Two filament spools stand behind the chamber of a 3D printer, above a level floor that parts them from filter and heater and braces the cabinet's rear. From the partition's rear face and the cabinet's middle, the space is 104.5 mm deep to the rear wall and 617 mm wide between side walls; at both ends, partition flanges reaching 13.5 mm rearward support the floor's underside, heater box, filter box and two round vents begin at least 16 mm below its upper face, and cables pass through grommets made for 1.5 mm sheet, in a 20 mm hole at (89.5, -287) and a 14 mm one at (15.5, -285). Up to 38 m³/h of filtered air must rise past the spools, centred at ±128; a spool set down weighs 12 N, and 400 floors are needed a year.

The floor carries little but must tie four walls together and let air through. It is 1.5 mm DC01 steel, the sheet the grommets fit, laser-cut, folded and powder-coated with the shell.

- **Flanges.** One on each edge is folded down and spot-welded to its wall, so the upper face stays clear. They are 15 mm deep, which leaves at least 1 mm above the boxes and vents.
- **Long edges.** These flanges are 530 mm long and end at ±265 mm, short of the cable holes.
- **Ends.** These are 45 mm long and sit in the middle of the depth, 16 mm behind the partition's supporting flanges.
- **Air slots.** Under each spool are 11 slots, 80 × 3 mm. Together they open about 5,200 mm², so the air rises through them at 0.0106 m³/s / 0.0052 m² = 2 m/s.

The model, in CadQuery:

```python
"""Bay floor. Its four flanges are spot-welded to partition, rear wall and sides."""

import cadquery as cq

SHEET = 1.5
GROMMET_HOLE = 20
SMALL_HOLE = 14
SEAM_LAP = 12  # the flat of a flange that is spot-welded
DEPTH = 485
WIDTH = 620
OUT_X, OUT_Y = DEPTH / 2, WIDTH / 2
IN_X, IN_Y = OUT_X - SHEET, OUT_Y - SHEET
SIDES = (-1, 1)  # right, left
SLOT_W = 3
PARTITION_X = 135
CROSS_FLANGE, BAY_FLANGE = 530, 45  # lengths of the flanges across the cabinet, and at the bay floor's ends
SPOOL_Y = 128
SMALL_BASE_GROMMETS = {"sensors": (152, -285), "heater fan": (222, 180), "filter fan": (215, -100), "shell earth": (-200, 285)}
BAY_GROMMET = (226, -287)
DOWN = (0, 0, -1)


def fold_edge(sheet, middle, length, outward, way, t):
    """Folds a stretch of a sheet's edge toward way, between two reliefs; middle lies on the fold's outer corner."""
    across = cq.Plane(origin=middle, xDir=outward, normal=cq.Vector(*outward).cross(cq.Vector(*way)))
    relief = (
        cq.Workplane(across)
        .center(-3 * t, 0)
        .box(3 * t, t, length + 2 * t, centered=(False, False, True))
    )
    flange = (
        cq.Workplane(across)
        .moveTo(-3 * t, 0)
        .lineTo(-2 * t, 0)
        .tangentArcPoint((0, 2 * t), relative=False)
        .lineTo(0, 2 * t + SEAM_LAP)
        .lineTo(-t, 2 * t + SEAM_LAP)
        .lineTo(-t, 2 * t)
        .tangentArcPoint((-2 * t, t), relative=False)
        .lineTo(-3 * t, t)
        .close()
        .extrude(length / 2, both=True)
    )
    return sheet.cut(relief).union(flange)


def slot_field(middle, count, length, pitch=6):
    """A row of air slots, each with its length along y, as a tool to cut with."""
    return (
        cq.Workplane("XY")
        .center(*middle)
        .rarray(pitch, 1, count, 1)
        .slot2D(length, SLOT_W, 90)
        .extrude(-SHEET)
    )


deep = IN_X - PARTITION_X - SHEET
floor = cq.Workplane("XY").center(deep / 2, 0).rect(deep, 2 * IN_Y).extrude(-SHEET)
for s in SIDES:  # filtered air rises past the spools
    floor = floor.cut(slot_field((deep / 2, s * SPOOL_Y), 11, 80))
for (x, y), d in ((BAY_GROMMET, GROMMET_HOLE), (SMALL_BASE_GROMMETS["sensors"], SMALL_HOLE)):
    floor = floor.cut(cq.Workplane("XY").center(x - PARTITION_X - SHEET, y).circle(d / 2).extrude(-SHEET))
for s, x in zip(SIDES, (0, deep)):
    floor = fold_edge(floor, (x, 0, 0), CROSS_FLANGE, (s, 0, 0), DOWN, SHEET)
    floor = fold_edge(floor, (deep / 2, s * IN_Y, 0), BAY_FLANGE, (0, s, 0), DOWN, SHEET)

result = floor
```
